A servo motor is bolted to its machine by this part, which also holds the front bearing. Datum: mounting face on the axis, z into the motor, angles from x toward y; mm.

- Machine: 60 square; pilot 50 h7, 3 high; four 5.5 holes on a 70 circle at 45°. M5 heads (Ø8.5) sit on the motor side.
- Bearing 15×35×11, z 2 to 13. A Ø49.6 steel plate behind it clamps the outer ring, pulled by M2.5×12 cap screws from the front at R21.2, 90/210/330°; the plate's threads end at z 15.5.
- Shaft Ø15 with a circlip, Ø21.5 over its lugs, at z 1 to 2.
- Frame: end face z 11.5, bore 54 H7, flats 39 wide.
- Four M3 tie screws from behind at (−15.5, 26) and every 90°, tips at z 4.5.
- Loads: 360 N radial, 119 N axial, 3.82 N m.
- 50,000 a year.

Volume and the many pockets point to die-cast A380, with only the fits, faces and holes machined. Bearing seat and frame spigot are turned together from the rear, so they share one axis; face and pilot are turned from the front.

The hub round the bearing is about 3 mm thick. Three cored pockets surround it, with floors at z 3, and the 6 mm ribs between them carry the M2.5 screws. The hub ends at z 12.85, so the bearing stands 0.15 mm proud and the plate really clamps it. Radial pressure is only 360/(35 × 11) = 0.9 MPa.

The ears are 6 mm thick. Behind them the corners are cut back to the 39 mm flats, which clears an M5 head by about 1 mm. The tie-screw holes have 7.8 mm of thread and stop about 2.4 mm short of the mounting face, so they stay blind. The shaft passes a 15.6 mm hole with 0.3 mm all round.

CAD program (CadQuery, mm):

```python
"""Front flange."""

import math
import cadquery as cq

SIDE = 60
FLAT = 39  # width of each flat, between the corner reliefs
RELIEF_R = 5  # root of a relief: it clears the head of an M5 screw
EDGE_R = 1.5
DRAFT = 1  # outer faces of castings and mouldings
STOCK = 0.5  # left on the castings for machining
LEAD_IN = 0.3
SLIP = 0.01  # off a spigot's diameter: h6 in the frame's H7, which keeps the shaft square to the mounting face
LOBE_X, LOBE_Y = 15.5, 26  # a tie screw lies in every other lobe of the section; the four lobes between are only cored
QUARTERS = (0, 90, 180, 270)
THIRDS = (90, 210, 330)
PITCH = {2: 0.4, 2.5: 0.45, 3: 0.5, 5: 0.8}
CLEAR = {2: 2.3, 2.5: 2.9, 3: 3.4}
DRILL_POINT = 140
FRAME_Z = 11.5
EAR_T, EAR_R = 6, 4
MOUNT_PCD, MOUNT_D = 70, 5.5
PILOT_D, PILOT_H, PILOT_BORE = 49.99, 3, 48
BOSS_D, BOSS_H = 37, 2
SHAFT_WAY_D = 15.6
FRONT_BEARING = (15, 35, 11)  # 6202
FRONT_BEARING_Z = 2
CLIP_ROOM_D, CLIP_ROOM_Z = 29, 0.5
HUB_WALL = 3  # round the bearing
POCKET_Z, RIB_W = 3, 6  # floor of the cored groove round the hub, and its ribs
FRONT_SPIGOT_D, FRONT_SPIGOT_BORE, FRONT_SPIGOT_H = 54, 50, 2.5
RETAINER_Z = FRONT_BEARING_Z + FRONT_BEARING[2]
RETAINER_NIP = 0.15  # the outer ring stands proud of its seat, so that the retainer clamps it
RETAINER_SCREW_R, RETAINER_SINK_D, RETAINER_SINK = 21.2, 4.8, 3.5
LOBE_CORE = (3.8, 2.9, 9)  # cored holes in the lobes: mouth, tip, depth
TIE_THREAD = 7.8


def polar(radius, angle):
    return radius * math.cos(math.radians(angle)), radius * math.sin(math.radians(angle))


def turned(point, angle):
    c, s = polar(1, angle)
    return point[0] * c - point[1] * s, point[0] * s + point[1] * c


def tap_drill(d):
    return d - PITCH[d]


def drill_depth(d, thread):
    return thread + 1.6 * PITCH[d]


def drill_tip(d):
    return d / 2 / math.tan(math.radians(DRILL_POINT / 2))


MOUNT_HOLES = [polar(MOUNT_PCD / 2, 45 + a) for a in QUARTERS]
COVER_SCREWS = [turned((LOBE_X, LOBE_Y), a) for a in QUARTERS]
TIE_SCREWS = [turned((-LOBE_X, LOBE_Y), a) for a in QUARTERS]
RETAINER_SCREWS = [polar(RETAINER_SCREW_R, a) for a in THIRDS]


def revolved(points, rounded=(), radius=0.8):
    """A section (r, z) revolved about z; the corners numbered in `rounded` get the radius."""
    section = cq.Sketch().polygon([*points, points[0]])
    for k in rounded:
        corner = cq.selectors.NearestToPointSelector((*points[k], 0))
        section = section.reset().vertices(corner).fillet(radius)
    return cq.Workplane("XZ").placeSketch(section).revolve(360, (0, 0), (0, 1))


def housing_outline():
    """The square with four relieved corners that flange and frame share."""
    root = FLAT / 2 + 1
    return (
        cq.Sketch()
        .rect(SIDE, SIDE)
        .rarray(SIDE + FLAT, SIDE + FLAT, 2, 2)
        .rect(SIDE, SIDE, mode="s")
        .reset()
        .vertices(">X or <X or >Y or <Y")
        .fillet(EDGE_R)
        .reset()
        .vertices(cq.selectors.BoxSelector((-root, -root, -1), (root, root, 1)))
        .fillet(RELIEF_R)
    )


def tapped_hole(d, thread):
    """The room of a blind tapped hole, from z = 0 down."""
    r, depth = tap_drill(d) / 2, drill_depth(d, thread)
    return revolved([(0, 0), (d / 2, 0), (d / 2, -thread), (r, -thread), (r, -depth), (0, -depth - drill_tip(2 * r))])


FLANGE_FACE = [(PILOT_BORE / 2 - 1, -PILOT_H), (PILOT_D / 2 - LEAD_IN, -PILOT_H), (PILOT_D / 2, LEAD_IN - PILOT_H), (PILOT_D / 2, 0), (SIDE * 0.72, 0)]
FRONT_SPIGOT_END, HUB_FACE_Z = FRAME_Z + FRONT_SPIGOT_H, RETAINER_Z - RETAINER_NIP
FLANGE_SPIGOT = [((FRONT_SPIGOT_D - SLIP) / 2 - LEAD_IN, FRONT_SPIGOT_END), ((FRONT_SPIGOT_D - SLIP) / 2, FRONT_SPIGOT_END - LEAD_IN),
                 ((FRONT_SPIGOT_D - SLIP) / 2, FRAME_Z), (SIDE * 0.62, FRAME_Z)]
FLANGE_BORE = [(FRONT_SPIGOT_BORE / 2, FRONT_SPIGOT_END), (FRONT_SPIGOT_BORE / 2, HUB_FACE_Z), (FRONT_BEARING[1] / 2 + 0.5, HUB_FACE_Z),
               (FRONT_BEARING[1] / 2, HUB_FACE_Z - 0.5), (FRONT_BEARING[1] / 2, FRONT_BEARING_Z)]


def flange_groove():
    """Three cored pockets round the hub; the ribs between them take the retainer's screws"""
    depth = RETAINER_Z + STOCK - POCKET_Z
    inset = depth * math.tan(math.radians(3 * DRAFT))  # of the floor from the mouth
    floor = (
        cq.Sketch()
        .circle(FRONT_SPIGOT_BORE / 2 - 0.4 - inset)
        .circle(FRONT_BEARING[1] / 2 + HUB_WALL - 0.2 + inset, mode="s")
        .parray(RETAINER_SCREW_R, 0, 360, len(THIRDS))
        .rect(10, RIB_W + 2 * inset, mode="s")
        .reset()
        .vertices()
        .fillet(1.8 - inset)
    )
    return (
        cq.Workplane("XY", origin=(0, 0, POCKET_Z))
        .placeSketch(floor)
        .extrude(depth, taper=-3 * DRAFT)
        .faces("<Z")
        .edges()
        .fillet(0.8)
        .rotate((0, 0, 0), (0, 0, 1), THIRDS[0])
    )


def flange_casting():
    """Die-cast, parted at the mounting face."""
    parting = cq.Workplane("XY", origin=(0, 0, -STOCK))
    ears = cq.Sketch().rect(SIDE, SIDE).vertices().fillet(EAR_R)
    casting = parting.placeSketch(ears).extrude(EAR_T + STOCK, taper=DRAFT)
    casting = casting.union(parting.placeSketch(housing_outline()).extrude(FRAME_Z + 2 * STOCK, taper=DRAFT))
    pilot = cq.Workplane("XY").circle(PILOT_D / 2 + STOCK).extrude(-PILOT_H - STOCK)
    spigot = cq.Workplane("XY").circle(FRONT_SPIGOT_D / 2 + STOCK).extrude(FRONT_SPIGOT_END + STOCK)
    casting = casting.union(pilot).union(spigot)

    recess = [(0, -PILOT_H - STOCK), (PILOT_BORE / 2 + 0.05, -PILOT_H - STOCK), (PILOT_BORE / 2 - 0.3, 0), (BOSS_D / 2, 0), (BOSS_D / 2 - 0.3, -BOSS_H), (0, -BOSS_H)]
    casting = casting.cut(revolved(recess, (2, 3, 4)))
    casting = casting.cut(flange_groove())
    core = [(0, FRONT_BEARING_Z + STOCK), (CLIP_ROOM_D / 2, FRONT_BEARING_Z + STOCK), (CLIP_ROOM_D / 2 - 0.2, CLIP_ROOM_Z), (0, CLIP_ROOM_Z)]
    casting = casting.cut(revolved(core, (2,)))

    mouth, tip, depth = LOBE_CORE
    lobe = revolved([(0, 0), (mouth / 2, 0), (tip / 2, -depth), (0, -depth)])
    for x, y in COVER_SCREWS:
        casting = casting.cut(lobe.translate((x, y, FRAME_Z + STOCK)))
    return casting


before, behind = -PILOT_H - 1, FRONT_SPIGOT_END + 1
rear = [(0, behind), (0, FRONT_BEARING_Z), *FLANGE_BORE[::-1], *FLANGE_SPIGOT, (FLANGE_SPIGOT[-1][0], behind)]
flange = (
    flange_casting()
    .cut(revolved([*FLANGE_FACE, (FLANGE_FACE[-1][0], before), (FLANGE_FACE[0][0], before)]))
    .cut(revolved(rear))
    .copyWorkplane(cq.Workplane("XY", origin=(0, 0, behind)))
    .pushPoints([(0, 0)])
    .hole(SHAFT_WAY_D)
    .pushPoints(MOUNT_HOLES)
    .hole(MOUNT_D)
    .pushPoints(RETAINER_SCREWS)
    .hole(CLEAR[2.5])
)
sinks = (
    cq.Workplane("XY", origin=(0, 0, before))
    .pushPoints(RETAINER_SCREWS)
    .circle(RETAINER_SINK_D / 2)
    .extrude(RETAINER_SINK - before)
)
flange = flange.cut(sinks)
tie_hole = tapped_hole(3, TIE_THREAD)
for x, y in TIE_SCREWS:
    flange = flange.cut(tie_hole.translate((x, y, FRAME_Z)))

result = flange
```
